Base of a pool-floor robot; it closes the suction chamber from below. Datum: pool floor, robot's centre; y is travel, sizes in mm.

- Axles 9.5 across at y ±179, z 74.7. The near one, at y −179, runs in 14.3 bushes at x ±166; the far one swings ±7.5°. Each has an 11.6 centre pivot.
- Steering pin 13 across: x −153, y 145.1 or 165.3.
- Intake spigots 46.4 across: (−99, −130.7, 64) and (99, 130.7, 64). Two 4.2 screws through the deck hold each scoop level: (−99 ± 14, −147) and (99 ± 14, 147).
- Two bags on wedge plates 79 × 3.4, lifted out upward.
- Six 54 wheels, axes z 31: ±(26, 122), (±142, ±54).
- Latches 40 wide on 4 mm pins: x ±218.5, z 80.
- Sponge strip 6.5 × 5 under the shell's bulkhead; shell inside at y ±247. The shell's side pods stand on this part at z 118, out to x ±213.6.
- Two rubber drain flaps, 49 across.
- Loads: 0.11 bar suction, 30 N of sand, 110 N a latch, 400 N on the steering pin.
- Chlorinated water to 45 °C, sun; 20,000 a year.

With so many fittings at 20,000 a year, one injection moulding in ASA carries them all, and ASA stands the sun.

A tub 314 × 260 mm hangs under a deck at z 93, with walls of 2.6 mm. Suction loads its floor with 314 × 260 × 0.011 MPa = 900 N, so two ribs run the tub's full length and rise to z 57. A drain under each rib serves the bays on both its sides. Its rim stands at z 32, so 5.4 mm of water stays on the floor when the robot is level.

Plates about 3 mm thick under the deck carry the near axle's bushes in round holes. The far axle passes through slots with room to swing, and a boss under the deck takes its pivot; the near axle has the same boss. The steering sockets are tied by ribs to a plate, to the tub and to each other, because they take 400 N.

The sponge lies in a channel 5.5 mm wide at its foot. It is about 1 mm tight there, so it stays in when the tub is tipped out. The deck stops 1.2 mm short of the shell. Side wings are open below and hold neither air nor water.

Slides form the holes in the upright walls.

CAD program (CadQuery, mm):

```python
"""Lower body."""

from math import cos, radians, tan
import cadquery as cq

WHEEL_R = 74.7
AXLE_Y = 179  # 20 in over the wheels; the handle stands 12 beyond them
BUSH_D = 14.3
SWING = 7.5  # of the far axle, each way
PIVOT_D = 11.6
STEER_X = -153
STEER_D = 13
SOCKET_Z = 83.5
SOCKET_L = 17
PRONG_D = 11
PRONG_L = 9
ROLLER_R = 27
ROLLER_Z = 31
ROLLER_MID, ROLLER_SIDE = (26, 122), (142, 54)
ROLLER_PIN = (4, 16)
PLUG_W = 18
PLUG_SCREW = 34
POCKET_W = 8.4
FLOOR_Z, DECK_Z, TUB_WALL, TUB_DRAFT = 24, 93, 2.6, 1
TUB_X, TUB_Y = 157, 130
WING_X, WING_Y, WING_Z, WING_WALL, WING_SLOT = 212, 55, 27.5, 1.8, (3, 32)
NOTCH_X, NOTCH_Y, NOTCH_Z, NOTCH_FACET = 93, 115, 42, 15
CHEEK_X, CHEEK_T, CHEEK_Y, CHEEK_Z = 166, 3, 218, 62  # plates that carry the near axle; the far one passes through their slots, whose ends stop its swing one way
SKID_X, SKID_L, SKID_Z = 136.5, 40, 14
DECK_RIBS, DECK_RIB_Z = (-50, 50), 84
FLOOR_RIB_X, FLOOR_RIB_Z = 58.2, 57  # carry the floor under 0.11 bar of suction, with the bags clogged
DRAIN_Y, DRAIN_SINK = 95, 6  # a drain under each floor rib serves the bays on both its sides
DECK_PLAY, DECK_CHAMFER, RISER_PLAY = 1.2, 0.8, 0.6  # to the shell, outside the gasket
SEAL_LINE = [(160.4, 133.4, 8), (144, 133.4, 12), (68, 200, 20)]  # a quarter of the line on which the suction chamber shuts
CHANNEL_W, CHANNEL_H, CHANNEL_WALL = 5.5, 6, 1.6  # on the deck, for the gasket
INTAKE_X = 99
INTAKE_Z = 64
SPIGOT_BORE = 42
SPIGOT_D = 46.4
TUBE_SCREW = (14, 147)  # two screws through the deck keep each scoop level
PLATE_W = 79
PLATE_T = 3.4
WEDGE = 2.6
TRACK_LIP = 3
TRACK_T = 2
CHECK_R = 24.5
CHECK_SCREW = 29.3
CHECK_TAB = 18
CHECK_KEY = (7.4, 4.6, 3)
WALL, SHELL_DRAFT = 3, 1.5
BUMPER_Y, BUMPER_R, BROW_Z = 250, 700, 98
WAIST_X, WAIST_R = 174, 3600  # the sides are waisted to clear the swinging wheels
SKIRT_Z = 60
POD_X = 213.6
POD_Y = 56.6
POD_Z = 118
POD_GAP = 69
LATCH_PIVOT = (218.5, 80)
LATCH_W = 40
LATCH_PIN = (4, 50)
CLEAR_D = 4.6
SMALL_BOSS_D = 6.4
SMALL_PILOT_D = 2.3
BOTH = (1, -1)


def rise(angle):
    return tan(radians(angle))


def cosine(angle):
    return cos(radians(angle))


ENDS = (cq.Location(), cq.Location((0, 0, 0), (0, 0, 1), 180))
INTAKE_AT = cq.Location((-INTAKE_X, -TUB_Y - (INTAKE_Z - FLOOR_Z) * rise(TUB_DRAFT), INTAKE_Z), (1, 0, 0), TUB_DRAFT)
BAG_AT = INTAKE_AT * cq.Location((0, TUB_WALL, 0), (0, 0, 1), 180) * cq.Location((0, 0, 0), (1, 0, 0), 90)
DRAINS = [end * cq.Location((FLOOR_RIB_X, -DRAIN_Y, FLOOR_Z + DRAIN_SINK), (0, 1, 0), 180) for end in ENDS]
TUBE_SCREWS = [(j * (k * TUBE_SCREW[0] - INTAKE_X), -j * TUBE_SCREW[1]) for j in BOTH for k in BOTH]
ROLLERS = [end * cq.Location((x, y, 0), (0, 0, 1), turn) for end in ENDS for x, y, turn in (
    (-ROLLER_MID[0], -ROLLER_MID[1], 0), (-ROLLER_SIDE[0], -ROLLER_SIDE[1], 180), (ROLLER_SIDE[0], -ROLLER_SIDE[1], 180))]
STEER_HOLES = [AXLE_Y + STEER_X * rise(a) - (BUSH_D + STEER_D) / 2 / cosine(a) for a in (SWING, 0)]


def face(points, plane="XZ", offset=0):
    """A flat outline through (a, b), or (a, b, corner radius)."""
    clockwise = sum(p[0] * q[1] - p[1] * q[0] for p, q in zip(points, [*points[1:], points[0]])) < 0
    corners = [cq.Vector(p[0], p[1], 0) for p in (points[::-1] if clockwise else points)]
    shape = cq.Face.makeFromWires(cq.Wire.makePolygon(corners, close=True))
    for a, b, *radius in points:
        if radius:
            corner = min(shape.Vertices(), key=lambda v: (v.Center() - cq.Vector(a, b, 0)).Length)
            shape = shape.fillet2D(radius[0], [corner])
    where = cq.Workplane(plane).workplane(offset=offset)
    return where.newObject([shape.moved(where.plane.location)])


def mirrored(half):
    """An outline's points from those of its right half."""
    return half + [(-p[0], *p[1:]) for p in half[::-1] if p[0]]


def rounded(x, y, r, z, middle=0):
    """A level rectangle with rounded corners, its middle at (0, middle)."""
    return face(mirrored([(x / 2, middle - y / 2, r), (x / 2, middle + y / 2, r)]), "XY", z)


def widening(outline, height, draft):
    """A block that goes up (or down, if height < 0) from a level outline and widens with its draft."""
    near = outline.val().outerWire()
    far = near.offset2D(abs(height) * rise(draft), "intersection")[0].moved(cq.Location((0, 0, height)))
    return cq.Workplane(obj=cq.Solid.makeLoft([near, far], True))


def post(at, d, length, draft=0.6):
    """A boss or pin that is d across at z = 0 of its place, and grows upward with its draft."""
    return cq.Solid.makeCone(d / 2, d / 2 + length * rise(draft), length).moved(at)


def rib(points, plane, offset, thick, tip, draft=0.5):
    """A rib on an upright plane: so thick at the height of its tip, thicker toward its root."""
    heights = [p[1] for p in points]
    middle = cq.Workplane(plane).workplane(offset=offset).plane
    wedge = face([(k * (thick / 2 + abs(h - tip) * rise(draft)), h) for k, h in ((1, min(heights) - 1), (1, max(heights) + 1), (-1, max(heights) + 1), (-1, min(heights) - 1))],
                 cq.Plane(middle.origin, middle.zDir * -1, middle.xDir), -400)
    return face(points, plane, offset - 5).extrude(10).intersect(wedge.extrude(800))


def skirt_notch(y, half, top, r):
    return [(y - half - 4.5, 40), (y + half + 4.5, 40), (y + half, top, r), (y - half, top, r)]


def seal_band(z, high, inner, outer, draft=0.0):
    """A wall along the seal's line, from inner to outer at its foot; it thickens upward by its draft."""
    half = SEAL_LINE + [(-x, y, r) for x, y, r in SEAL_LINE[::-1]]
    line = face(half + [(-x, -y, r) for x, y, r in half], "XY").val().outerWire()
    outside, inside = (
        cq.Solid.makeLoft([line.offset2D(grow + k * up * rise(draft))[0].moved(cq.Location((0, 0, z + up))) for up in (0, high)], True)
        for k, grow in ((1, outer), (-1, inner)))
    return cq.Workplane(obj=outside).cut(inside)


def tub(t):
    """The tub's outside (t = 0), or the room inside a wall of t."""
    less = t * (1 - rise(TUB_DRAFT))
    outline = rounded(2 * (TUB_X - less), 2 * (TUB_Y - less), 5 - t, FLOOR_Z + t)
    body = widening(outline, DECK_Z - FLOOR_Z, TUB_DRAFT).faces("<Z").edges().fillet(3.4 - t)
    recess = [(NOTCH_X - t, t / 2 - NOTCH_Y - NOTCH_FACET / 2, 1 + t), (NOTCH_X + NOTCH_FACET - t / 4, t - NOTCH_Y, 1 + t), (TUB_X + 9, t - NOTCH_Y), (TUB_X + 9, -TUB_Y - 9), (NOTCH_X - t, -TUB_Y - 9)]
    notch = widening(face(recess, "XY", NOTCH_Z + t), -25, TUB_DRAFT).val()
    for end in ENDS:  # recessed corner
        body = body.cut(notch.moved(end))
    return body


def wings():
    """The walls under the pods, open below, so that they hold neither air nor water."""
    wide, top = WING_SLOT
    slot = mirrored([(TUB_X + wide + 0.2, FLOOR_Z), (TUB_X + wide - 0.2, top, 1.2)])
    return (
        widening(rounded(2 * WING_X, 2 * WING_Y, 11, WING_Z), DECK_Z - 1 - WING_Z, TUB_DRAFT)
        .cut(rounded(2 * (WING_X - WING_WALL), 2 * (WING_Y - WING_WALL), 11 - WING_WALL, WING_Z).extrude(DECK_Z - WING_Z, taper=0.55))
        .cut(face(slot, "XZ", -2 * WING_Y).extrude(4 * WING_Y))
    )


def plate_room(grow, foot):
    """The lower half of a bag collar's plate: a wedge, which also narrows downward."""
    half = PLATE_W / 2 + grow
    outline = face(mirrored([(half - foot * rise(1), -foot), (half, 0)]), "XY").extrude(PLATE_T + 1)
    return outline.intersect(face([(-foot, 0), (0, 0), (0, PLATE_T), (-foot, PLATE_T - foot * rise(WEDGE))], "YZ", -PLATE_W).extrude(2 * PLATE_W))


def bag_track():
    """Two hooked ribs on the end wall, from the floor up to the intake's axis."""
    foot, half = INTAKE_Z - FLOOR_Z, PLATE_W / 2
    side = [(half - TRACK_LIP - 0.2, -foot), (half + TRACK_T + 0.7, -foot), (half + TRACK_T + 0.3, 0), (half - TRACK_LIP + 0.2, 0)]
    right, left = (face([(k * x, y) for x, y in side], "XY", -1).extrude(PLATE_T + TRACK_T + 1) for k in BOTH)
    return right.union(left).cut(plate_room(0.3, foot))


def drain_recess(t):
    """The room under the floor for a drain's flap (t = 0), or that room with a wall of t round it. z runs down from the flap's seat."""
    deep, r = DRAIN_SINK + 1 + t, CHECK_R + 1.5 + t
    tab = rounded(CHECK_TAB + 3 + 2 * t, 23 + 2 * t, 4 + t, -t, CHECK_SCREW - 5)
    recess = widening(tab, deep, 3).union(post(cq.Location((0, 0, -t)), 2 * r, deep, 3))
    if t:
        recess = recess.union(post(cq.Location((0, CHECK_SCREW, -9)), SMALL_BOSS_D, 7))
        recess = recess.cut(cq.Workplane(origin=(0, 0, -2 * DRAIN_SINK)).circle(SPIGOT_BORE / 2).extrude(4 * DRAIN_SINK))
    return recess


def flap_key():
    """Stands on a rubber flap's seat, keeps the flap square and takes its screw's force."""
    return cq.Workplane(origin=(0, CHECK_SCREW, 0)).slot2D(*CHECK_KEY[:2]).extrude(CHECK_KEY[2], taper=1)


def flap_pilot():
    return cq.Workplane(origin=(0, CHECK_SCREW, CHECK_KEY[2] - 10)).circle(SMALL_PILOT_D / 2).extrude(10)


def roller_pocket(t):
    """The room under the floor for a small wheel, its pin and its plug (t = 0), or that room with a wall of t round it."""
    top, pin_r, r = ROLLER_Z - ROLLER_PIN[0] / 2, ROLLER_PIN[0] / 2 + 0.05, ROLLER_R + 1.5 + t
    sides = mirrored([(POCKET_W / 2 + t, FLOOR_Z - 2), (POCKET_W / 2 + t - 0.5, 2 * ROLLER_Z + 4)])
    plug = rounded(PLUG_W + 0.4 + 2 * t, PLUG_SCREW + 9.4 + 2 * t, 1.2 + t, top + t, PLUG_SCREW / 2)
    groove = mirrored([(pin_r + t, top - 1), (pin_r + t, ROLLER_Z + pin_r + t, pin_r + t - 0.1)])
    reach = ROLLER_PIN[1] / 2 + 0.15 + t
    pocket = (
        cq.Workplane("YZ", origin=(-10, 0, 0))
        .moveTo(r, ROLLER_Z + 1.5)
        .threePointArc((0, ROLLER_Z + r), (-r, ROLLER_Z + 1.5))
        .lineTo(-r - 0.3, FLOOR_Z - 1)
        .lineTo(r + 0.3, FLOOR_Z - 1)
        .close()
        .extrude(20)
        .intersect(face(sides, "XZ", -40).extrude(80))
        .union(widening(plug, FLOOR_Z - 1.5 - top - t, 1))
        .union(face(groove, "YZ", -reach).extrude(2 * reach))
    )
    if t:
        screw = cq.Solid.makeCone(SMALL_BOSS_D / 2 + 0.2, SMALL_BOSS_D / 2, 10.5)
    else:
        screw = cq.Solid.makeCylinder(SMALL_PILOT_D / 2, 8.5)
    return pocket.union(screw.moved(cq.Location((0, PLUG_SCREW, top))))


def side_holes():
    """The holes that cross the lower body's upright walls."""
    holes = []
    intake = cq.Vector(*INTAKE_AT.toTuple()[0]) + cq.Vector(0, 4, 0)
    for k, end in zip(BOTH, ENDS):
        reach = [(CHEEK_X + CHEEK_T / 2 + 0.1) * rise(a) + BUSH_D / 2 / cosine(a) for a in (SWING, SWING + 0.5)][::k]
        across = cq.Workplane("YZ", origin=(k * (CHEEK_X - 3), 0, 0))
        holes.append(across.center(-AXLE_Y, WHEEL_R).circle(BUSH_D / 2).extrude(k * 120))
        across = cq.Workplane("YZ", origin=(k * (CHEEK_X - 3), AXLE_Y + (reach[1] - reach[0]) / 2, WHEEL_R + 0.3))
        holes.append(across.slot2D(sum(reach), BUSH_D + 1.6).extrude(k * 120))  # the bush runs clear of its slot
        holes.append(cq.Solid.makeCylinder(SPIGOT_D / 2 + 0.3, 180, intake, cq.Vector(0, -1, 0)).moved(end))
        for j in BOTH:
            holes.append(cq.Solid.makeCylinder(LATCH_PIN[0] / 2 - 0.04, 290, cq.Vector(k * LATCH_PIVOT[0], j * 15, LATCH_PIVOT[1]), cq.Vector(0, j, 0)))
    return holes


def riser_plan(t):
    """The outline of the two walls that rise from the deck to carry the shell's pods."""
    x, end = WAIST_X - 0.4 - t, POD_GAP + 1.1 + t
    side = [(x, end), (x, POD_Y - t, 10 + t), (POD_X - t, POD_Y - t, 12 - t)]
    side += [(a, -b, *r) for a, b, *r in side[::-1]]
    return face(side + [(-a, -b, *r) for a, b, *r in side], "XY", DECK_Z)


def upward(x, y, z):
    return cq.Location((x, y, z))


def downward(x, y, z):
    return cq.Location((x, y, z), (1, 0, 0), 180)


under_deck, play, socket_top = DECK_Z - TUB_WALL, WALL + DECK_PLAY, SOCKET_Z + SOCKET_L
risers = (
    riser_plan(0).extrude(POD_Z + 1 - DECK_Z, taper=0.7)
    .cut(widening(riser_plan(2.8), POD_Z + 1 - DECK_Z, 0.7))
    .intersect(face(skirt_notch(0, POD_GAP - RISER_PLAY, POD_Z, 2), "YZ", -POD_X - 1).extrude(2 * (POD_X + 1)))
)

# closes the shell from below
bumper = (
    cq.Workplane(origin=(0, BUMPER_R - BUMPER_Y, under_deck))
    .circle(BUMPER_R - play + (BROW_Z - WALL / 2 - DECK_Z) * rise(SHELL_DRAFT))
    .extrude(TUB_WALL)
    .val()
)
waist = (
    cq.Workplane(origin=(WAIST_X + WAIST_R, 0, under_deck))
    .circle(WAIST_R + play + (DECK_Z - SKIRT_Z) * rise(SHELL_DRAFT))
    .extrude(TUB_WALL)
    .val()
)
body = cq.Workplane(origin=(0, 0, under_deck)).rect(400, 2 * BUMPER_Y).extrude(TUB_WALL)
for end in ENDS:
    body = body.intersect(bumper.moved(end)).cut(waist.moved(end))
body = body.edges("|Z").fillet(15).faces(">Z").edges().chamfer(DECK_CHAMFER)
body = body.union(tub(0)).union(wings()).union(riser_plan(0).extrude(-TUB_WALL)).union(risers)

# opens the wings into the pods
opening = rounded(WING_X - CHEEK_X - 6, 2 * WING_Y - 10, 8, under_deck).extrude(TUB_WALL)
for k in BOTH:
    body = body.cut(opening.translate((k * (CHEEK_X + WING_X - 2) / 2, 0, 0)))

for k in BOTH:  # the gasket's channel
    body = body.union(seal_band(DECK_Z - 0.5, CHANNEL_H + 0.5, *sorted(k * (CHANNEL_W / 2 + w) for w in (0, CHANNEL_WALL)), -1))

for j in BOTH:
    for k in BOTH:
        cheek = [(WING_Y - 1, under_deck + 1), (WING_Y - 1, WING_Z), (WING_Y + 8, WING_Z), (WING_Y + 30, CHEEK_Z, 10), (CHEEK_Y - 4, CHEEK_Z, 6), (CHEEK_Y, under_deck + 1)]
        body = body.union(rib([(k * y, *rest) for y, *rest in cheek], "YZ", j * CHEEK_X, CHEEK_T - 2 * (CHEEK_Z - WING_Z) * rise(0.5), WING_Z))
        lug = [(j * (WING_X - 1), DECK_Z - 1), (j * (WING_X - 1), LATCH_PIVOT[1] - 9), (j * (LATCH_PIVOT[0] + 4.4), LATCH_PIVOT[1] - 4.5, 4), (j * (LATCH_PIVOT[0] + 4.7), DECK_Z - 1)]
        body = body.union(rib(lug, "XZ", k * (LATCH_W / 2 + 2.6), 3.8, LATCH_PIVOT[1] - 9))
    body = body.union(rib(mirrored([(SKID_L / 2 - 8, SKID_Z, 4), (SKID_L / 2, FLOOR_Z + 1)]), "YZ", j * SKID_X, 3, SKID_Z))
    for x in DECK_RIBS:
        body = body.union(rib([(j * (TUB_Y - 1), DECK_RIB_Z), (j * 215, DECK_RIB_Z), (j * 238, under_deck + 1), (j * (TUB_Y - 1), under_deck + 1)], "YZ", x, 1.7, DECK_RIB_Z))
    body = body.union(post(upward(0, j * AXLE_Y, SOCKET_Z), PIVOT_D + 5.4, under_deck + 1 - SOCKET_Z))

first, last = STEER_HOLES
for y in STEER_HOLES:  # the steering pin's sockets, tied to the cheek, the tub and each other
    body = (
        body.union(post(upward(STEER_X, y, SOCKET_Z), STEER_D + 5.2, under_deck + 1 - SOCKET_Z))
        .union(post(downward(STEER_X, y, socket_top + TUB_WALL), STEER_D + 5, socket_top + TUB_WALL + 1 - DECK_Z))
        .union(post(downward(STEER_X, y, socket_top + PRONG_L), PRONG_D + 4.4, PRONG_L - 1))
        .union(rib([(STEER_X, DECK_RIB_Z), (-CHEEK_X, DECK_RIB_Z), (-CHEEK_X, under_deck + 1), (STEER_X, under_deck + 1)], "XZ", -y, 3, DECK_RIB_Z))
    )
body = body.union(rib([(TUB_Y - 1, DECK_RIB_Z), (last + 10, DECK_RIB_Z), (last + 30, under_deck + 1), (TUB_Y - 1, under_deck + 1)], "YZ", STEER_X, 2, DECK_RIB_Z))
body = body.union(rib([(first, DECK_Z - 1), (last, DECK_Z - 1), (last, socket_top), (first, socket_top)], "YZ", STEER_X, 2, socket_top))

floor_ribs = [rib(mirrored([(TUB_Y + 5, FLOOR_Z), (TUB_Y + 5, FLOOR_RIB_Z)]), "YZ", k * FLOOR_RIB_X, 1.4, FLOOR_RIB_Z) for k in BOTH]
pocket_wall, drain_wall, track = roller_pocket(2.3).val(), drain_recess(2).val(), bag_track().val()
fittings = [*floor_ribs, *(pocket_wall.moved(at) for at in ROLLERS), *(drain_wall.moved(at) for at in DRAINS), *(track.moved(end * BAG_AT) for end in ENDS)]
room = tub(TUB_WALL)
for fitting in fittings:
    room = room.cut(fitting)
body = body.cut(room)

pocket = roller_pocket(0).val()
for at in ROLLERS:
    body = body.cut(pocket.moved(at))
drain = drain_recess(0).cut(flap_key()).union(flap_pilot()).val()
for at in DRAINS:
    body = body.cut(drain.moved(at))
body = body.cut(cq.Workplane(origin=(0, 0, DECK_Z)).pushPoints(TUBE_SCREWS).circle(CLEAR_D / 2).extrude(-TUB_WALL))
for hole in side_holes():
    body = body.cut(hole)
for k in BOTH:
    body = body.cut(post(downward(0, k * AXLE_Y, DECK_Z), PIVOT_D + 0.25, DECK_Z - SOCKET_Z))
for y in STEER_HOLES:
    body = body.cut(post(upward(STEER_X, y, SOCKET_Z), STEER_D + 0.25, SOCKET_L, -0.6))
    body = body.cut(post(downward(STEER_X, y, socket_top + PRONG_L), PRONG_D + 0.25, PRONG_L))

result = body
```
